- Joins two carbon tubes of a drone's landing gear at a right angle. It serves where a leg meets a skid, and where a brace meets a leg.
- Datum: the point where the two tube axes cross.
- Through tube: 20 mm outside, running unbroken past the datum.
- Second tube: 20 mm outside, 1 mm wall, with its end 13 mm from the datum.
- Worst load: a 3 g landing pushes the second tube toward the through tube with about 157 N.
- Neither tube may slide or turn, but a broken tube must be replaceable in the field.
- Wet ground, ash, splashes of petrol.
- 320 a year.

Two crossing sockets with clamps would need a mould with several cores, which 320 a year hardly repays. Printed in PA12 powder, they cost no tooling.

The through socket is 44 mm long and 28 mm outside, with 3.9 mm walls. The stem is 27 mm outside and holds 33 mm of the second tube. Both bores are 20.2 mm. The second tube's end rests on the socket floor: 157 N over the 56 mm² that the clamping slit leaves under it is 2.8 MPa, which PA12 bears easily.

One 2 mm slit runs through the stem and the near side of the through socket. Three M3 screws close it, two in the inner corners and one near the stem's mouth. Pockets hold the lock nuts, so one key frees a tube.

The model, in CadQuery:

```python
"""Tee."""

import math
import cadquery as cq

CLEAR = {3: 3.4, 4: 4.5, 5: 5.5}  # ISO 273 clearance holes
LEG_D = 20
SOCKET_D, SOCKET_PLAY, SOCKET_FLOOR, SLIT = 28, 0.2, 13, 2
TEE_RING, TEE_SOCKET = 44, 46
EAR_D, EAR_R, EAR_GRIP = 9.5, 15.5, 11
TEE_EARS = [(17, 17), (-17, 17), (EAR_R, TEE_SOCKET - 6)]
UP = (0, 0, 1)


def clamp_ear(body, plane):
    """The ear of a printed clamp. Its M3 screw runs down the plane's z, with a seat for the head and a pocket for the nut."""
    half = EAR_GRIP / 2
    low = cq.Workplane(plane).workplane(offset=-half)
    high = cq.Workplane(plane).workplane(offset=half)
    return (
        body.union(high.circle(EAR_D / 2).extrude(-EAR_GRIP - 3))
        .cut(low.circle(CLEAR[3] / 2).extrude(EAR_GRIP))
        .cut(high.circle(6.4 / 2).extrude(14))
        .cut(low.polygon(6, 5.7 / math.cos(math.pi / 6)).extrude(-14))
    )


def socket(d, plane, floor, mouth):
    """The bore of a printed fitting, with its lead-in, along the plane's y."""
    r = (d + SOCKET_PLAY) / 2
    lead = math.copysign(0.6, mouth - floor)
    return (
        cq.Workplane(plane)
        .polyline([(0, floor), (r, floor), (r, mouth - lead), (r + 0.6, mouth), (0, mouth)])
        .close()
        .revolve(360, (0, 0), (0, 1))
    )


TEE_SCREWS = [cq.Plane(origin=(0, y, z), xDir=UP, normal=(1, 0, 0)) for y, z in TEE_EARS]

tee = (
    cq.Workplane("XZ")
    .circle(SOCKET_D / 2)
    .extrude(TEE_RING / 2, both=True)
    .union(cq.Workplane("XY").circle((SOCKET_D - 1) / 2).extrude(TEE_SOCKET))
)
for place in TEE_SCREWS:
    tee = clamp_ear(tee, place)
for side in (1, -1):
    tee = tee.cut(socket(LEG_D, "XY", 0, side * TEE_RING / 2))
tee = tee.cut(socket(LEG_D, "XZ", SOCKET_FLOOR, TEE_SOCKET))
tee = tee.cut(cq.Workplane("XY").box(SLIT, 2 * TEE_RING, TEE_SOCKET, centered=(True, True, False)))

result = tee
```
